Design the plate between a belt guide's extruded profile and the pulley housing at its end. The profile's centre is the datum, y across and z towards the carriage.

- **Profile:** 45 mm square, with four M4 threads at y = ±17.5, z = -17 and 9.5.
- **Guide rods:** 6 mm, at y = ±20, z = 18. They stand 4 mm out of the profile, and their spacing varies by ±0.3 mm.
- **Housing:** 58 x 68 mm, flat against your outer face. Four long M5 screws at y = ±22.5, z = ±28 come through it and end in your part. The upper two reach through and carry 11 mm polyurethane buffers on the profile's side.
- **Belt:** 15 mm wide. Its two runs pass between z = -12.1 and 22.1.

The belt can pull with 420 N plus its preload, which presses housing and profile together. Expect lint. Eight go into each machine, 480 a year.

The two screw patterns don't match, so the plate is screwed to the profile first and then takes the housing's screws. It is 8 mm of 6061-T6, laser-cut to the housing's 58 x 68 mm outline, then counterbored and tapped.

The M4 heads sink 4.5 mm into the outer face, so the housing seats flat and 3.5 mm stays under each head. The M5 threads run right through, which gives 8 mm of thread and lets the upper screws hold the buffers.

The rods enter blind holes of 6.4 mm, 4.2 mm deep. They guide the plate on, and the play takes up the spread in their spacing. The four M4 screws do the holding.

The belt's window is 24 x 40 mm. It clears the belt by 4.5 mm at each side and 2.9 mm above and below, and still leaves 1.6 mm of metal to the counterbores. The belt only squeezes the plate, so thread depth sets its thickness.

The model, in build123d:

```python
"""End flange. Its face at x = 0 lies on the profile's end."""

from build123d import *

X, Y, Z = Vector(1, 0, 0), Vector(0, 1, 0), Vector(0, 0, 1)
SIDES = (-1, 1)
LOW = (Align.CENTER, Align.CENTER, Align.MIN)


def corners(a, b):
    """The four corners of an a by b pattern about the origin."""
    return [(i * a / 2, j * b / 2) for i in SIDES for j in SIDES]


def span(half):
    return (-half, half)


CLEAR = {3: 3.4, 4: 4.5, 5: 5.5, 6: 6.6, 8: 9}
COUNTERBORE, HEAD_SINK = {3: 6.5, 4: 7.8, 5: 9.5, 6: 11}, 0.5
ROD_Y = 20
ROD_Z = 18
ROD_IN = 4
ROD_HOLE = 6.4  # ISO 273 fine: the rods' ends guide the end flange on, and the play takes up the scatter of their spacing in the extrusion
PORTS = [(s * 17.5, z) for s in SIDES for z in (-17, 9.5)]
END_W, END_H, END_CORNER = 58, 68, 4
END_FLANGE_T = 8
END_SCREWS = corners(45, 56)
FLANGE_WINDOW = (span(12), (-15, 25), 5.5)


def at(point, z=Z, x=None):
    """A place whose z axis points along z."""
    z = Vector(z)
    return Location(Plane(origin=point, z_dir=z, x_dir=x if x is not None else (Y if abs(z.X) > 0.9 else X)))


def drill(points, way, d, depth):
    """Holes that start at the points and run along a way."""
    with Locations(*[at(p, way) for p in points]):
        Cylinder(d / 2, depth, align=LOW, mode=Mode.SUBTRACT)


def counterbore(points, way, size, depth, sink=None):
    """Clearance holes for cap screws, with room for their heads."""
    drill(points, way, CLEAR[size], depth)
    drill(points, way, COUNTERBORE[size], sink or size + HEAD_SINK)


def outline(points):
    """A face through corner points; a third number rounds that corner."""
    face = Face(Wire.make_polygon([p[:2] for p in points]))
    for radius in {p[2] for p in points if len(p) > 2 and p[2]}:
        spots = [Vector(p[:2]) for p in points if len(p) > 2 and p[2] == radius]
        face = face.fillet_2d(radius, [v for v in face.vertices() if any((Vector(v) - s).length < 1e-6 for s in spots)])
    return face if face.normal_at().Z > 0 else -face


def rounded(x, y, radius):
    """A rectangle between two x and two y, with round corners."""
    return outline([(x[0], y[0], radius), (x[1], y[0], radius), (x[1], y[1], radius), (x[0], y[1], radius)])


def octagon(a, b, corner):
    """An a by b rectangle with its corners cut off."""
    return outline(both_sides([(a / 2 - corner, -b / 2), (a / 2, corner - b / 2), (a / 2, b / 2 - corner), (a / 2 - corner, b / 2)]))


def both_sides(half):
    """The right half of an outline, and its mirror image."""
    return [*half, *[(-p[0], *p[1:]) for p in reversed(half) if p[0]]]


with BuildPart() as plate:
    extrude(Plane.YZ * octagon(END_W, END_H, END_CORNER), END_FLANGE_T)
    extrude(Plane.YZ * rounded(*FLANGE_WINDOW), END_FLANGE_T, mode=Mode.SUBTRACT)
    counterbore([(END_FLANGE_T, *p) for p in PORTS], -X, 4, END_FLANGE_T)
    drill([(0, *p) for p in END_SCREWS], X, 5, END_FLANGE_T)
    drill([(0, s * ROD_Y, ROD_Z) for s in SIDES], X, ROD_HOLE, ROD_IN + 0.2)

result = plate.part
```
